Tangled springs, 4 mm across and 10 long, are parted by an air blast in a chamber on the side of a small vibrating bowl. The chamber's outer end is open, and this part closes it while leaving the springs space to tumble and turn back.

Work from the bowl's axis and the underside of its floor. Two flat side plates run outward, 40 mm apart inside; their outline will be cut to suit you. The chamber's floor and roof end at 112 mm radius in upright lips of 1.21 mm stainless sheet. The lower lip's top edge is at 25.2 mm and the upper lip's bottom edge at 66.8 mm.

The bowl twists 0.55° each way at 50 Hz, so weight out here counts. Springs must find no ledge or gap to hang on. One per machine, twelve a year.

The opening is 40 mm wide and 41.6 high, so one strip bent to a U closes bottom, end and top together. That leaves no seams between those three. The only joints are the long edges, welded to the side plates, and the two ends, which butt against the lips. These two butts do lie across the springs' path, so the U must be held hard against both lips while its long edges are welded, to leave no gap there.

The U is 40 mm wide, 44 high outside and 38 deep, which ends it at 150 mm radius. Inside there is more than three spring lengths each way, so a spring can turn over freely. Its legs lie level with the lips' edges and make no step. The inner bends have a 1.21 mm radius, smaller than a spring, so none can wedge behind them.

At 150 mm the bowl swings 1.4 mm each way, about 140 m/s² at 50 Hz. In 1.21 mm sheet the piece weighs 45 g and pulls on its welds with only 6 N. It is 304, laser cut, folded, and tumbled to take off burrs.

CAD program (CadQuery, mm):

```python
"""Spring hood. The untangler's nose. A blast throws the springs about in the hood until they part, and the air carries single ones back."""

import cadquery as cq

SHEET_T = 1.21
HOOD_W = 40
HOOD_H = 92
HOOD_STEP = 112
HOOD_END = 150
HOOD_NOSE = 44


def block(length, height, radius):
    """A block from the hood's step forward, its two front corners rounded."""
    return (
        cq.Workplane("XY", origin=(HOOD_STEP, 0, HOOD_H / 2))
        .box(length, HOOD_W, height, centered=(False, True, True))
        .edges("|Y and >X")
        .fillet(radius)
    )


# Sheet bent at a radius of one thickness
length = HOOD_END - HOOD_STEP
result = block(length, HOOD_NOSE, 2 * SHEET_T).cut(
    block(length - SHEET_T, HOOD_NOSE - 2 * SHEET_T, SHEET_T)
)
```
